At the foot of a prosthetic upper arm, a plate closes the shell and lets the elbow below turn by hand, 90 degrees each way, held by friction. The shell ends square, 72 mm outside and 65 mm in the bore, with three evenly spaced M3 radial screws 5 mm above its end, one of them at the front.

The elbow's cork ring, 50.4 to 60.8 mm in diameter, presses from below at a level 1.5 mm under the shell's end. A central stub rises 5.5 mm above the cork, inside a plastic bush of 18 mm outside diameter and 6 mm length. A 24 mm washer presses down from above with 800 N. A 6.4 mm post stands up from the elbow 22 mm off the axis, at the front in mid-turn, and must stop the turning at both ends. Slip torque is about 11 N m. Two a year.

The part is round apart from one slot, so I turn it from 6061-T6 bar, mill the slot and paint the flange's edge to match the arm. The bore, the threads and the cork's face stay bare.

A 1.5 mm flange, 70 mm across, seats against the shell's end, 1 mm inside its edge. Above it a 64.8 mm spigot centres the plate in the 65 mm bore. Its rim is 6.4 mm thick and 9 mm high, which gives the M3 screws a full thread; at 11 N m each carries 11 / (3 x 0.0324) = 113 N.

The middle is 6.5 mm thick. The stub reaches only 5.5 mm, so the washer always presses on the plate and never bottoms on the stub. The bore is 17.96 mm, a light press for the bush.

The post runs in a half-circle slot, 6.7 mm wide on the 22 mm radius. The slot's round ends are the stops, so no extra pin is needed.

The part in build123d (millimetres):

```python
"""Turntable. z runs up from the elbow's axis, so the shell's end lies at z = 45; -y is the front."""

import math
from build123d import *

def polar(radius, *angles):
    return [(radius * math.cos(math.radians(a)), radius * math.sin(math.radians(a))) for a in angles]


TURNTABLE_RANGE = (-90, 90)
PITCH = {2: 0.4, 2.5: 0.45, 3: 0.5, 4: 0.7, 5: 0.8, 8: 1.25}
TURNTABLE_SCREW_Z = 50
TURNTABLE_SCREWS = (30, 150, 270)
ELBOW_CABLE_Y = -22
TURNTABLE = [(8.98, 43.5, -0.5), (35, 43.5, -0.3), (35, 45), (32.4, 45), (32.4, 54, -0.6), (26, 54), (26, 50), (8.98, 50, -0.3)]  # 70 mm adult turntable
ADD = Mode.ADD
CUT = Mode.SUBTRACT
WAY = {"x": Vector(1, 0, 0), "y": Vector(0, 1, 0), "z": Vector(0, 0, 1)}


def across(axis, w):
    return {"x": Plane.YZ.offset(w), "y": Plane.XZ.offset(-w), "z": Plane.XY.offset(w)}[axis]


def closed(bits):
    """The sketch inside a chain of corners: each a point, a chamfer's two points or an arc's three."""
    with BuildSketch() as sketch:
        with BuildLine():
            for bit, after in zip(bits, bits[1:] + bits[:1]):
                if len(bit) > 1:
                    (Line if len(bit) == 2 else ThreePointArc)(*bit)
                if (bit[-1] - after[0]).length > 1e-6:
                    Line(bit[-1], after[0])
        make_face()
    return sketch.sketch


def outline(points):
    bits = []
    for before, (u, v, *size), after in zip(points[-1:] + points[:-1], points, points[1:] + points[:1]):
        here = Vector(u, v)
        a, b = ((Vector(p[:2]) - here).normalized() for p in (before, after))
        half = math.radians(a.get_angle(b)) / 2
        if not size:
            bits.append([here])
        elif size[0] < 0:
            bits.append([here - a * size[0], here - b * size[0]])
        else:
            leg, rise = size[0] / math.tan(half), size[0] / math.sin(half) - size[0]
            bits.append([here + a * leg, here + (a + b).normalized() * rise, here + b * leg])
    return closed(bits)


def arc_slot(radius, start, end, width):
    with BuildSketch() as sketch:
        SlotArc(Edge.make_three_point_arc(*polar(radius, start, (start + end) / 2, end)), width)
    return sketch.sketch


def slab(shape, w0, w1, axis="z", mode=ADD):
    """Extrudes an outline or a sketch from w0 to w1 along the axis."""
    sketch = outline(shape) if isinstance(shape, list) else shape
    extrude(across(axis, w0) * sketch, w1 - w0, dir=WAY[axis], mode=mode)


def turned(profile, mode=ADD):
    revolve(Plane.XZ * outline(profile), Axis.Z, mode=mode)


def around(radius, z, angles):
    return [Rot(Z=a) * Pos(radius, 0, z) * Rot(Y=90) for a in angles]


def holes(kind, d, depth, places, through=False, sink=0, pitch=0, plain=False):
    """Cuts a hole of this kind (drill, ream or tap) below each place. A blind thread's core runs two pitches deeper. plain: the countersink is drawn already."""
    core = [((d - pitch) / 2, -depth), ((d - pitch) / 2, -depth - 2 * pitch)] if pitch and not through else []
    mouth = [(sink / 2, 0), (d / 2, (d - sink) / 2)] if sink and not plain else [(d / 2, 0)]
    side = [(0, 0), *mouth, (d / 2, -depth), *core]
    cutter = Solid.revolve((Plane.XZ * outline([*side, (0, side[-1][1])])).face(), 360, Axis.Z)
    add([place * cutter for place in places], mode=CUT)


def tapped(d, depth, places, through=False, pitch=0):
    holes("tap", d, depth, places, through, pitch=pitch or PITCH[d])


with BuildPart() as table:
    turned(TURNTABLE)
    slab(arc_slot(-ELBOW_CABLE_Y, 270.3 + TURNTABLE_RANGE[0], 269.7 + TURNTABLE_RANGE[1], 6.7), 43, 51, mode=CUT)
    tapped(3, 6.6, around(32.4, TURNTABLE_SCREW_Z, TURNTABLE_SCREWS[:2]))
    tapped(3, 7.2, around(32.4, TURNTABLE_SCREW_Z, TURNTABLE_SCREWS[2:]), True)

result = table.part
```
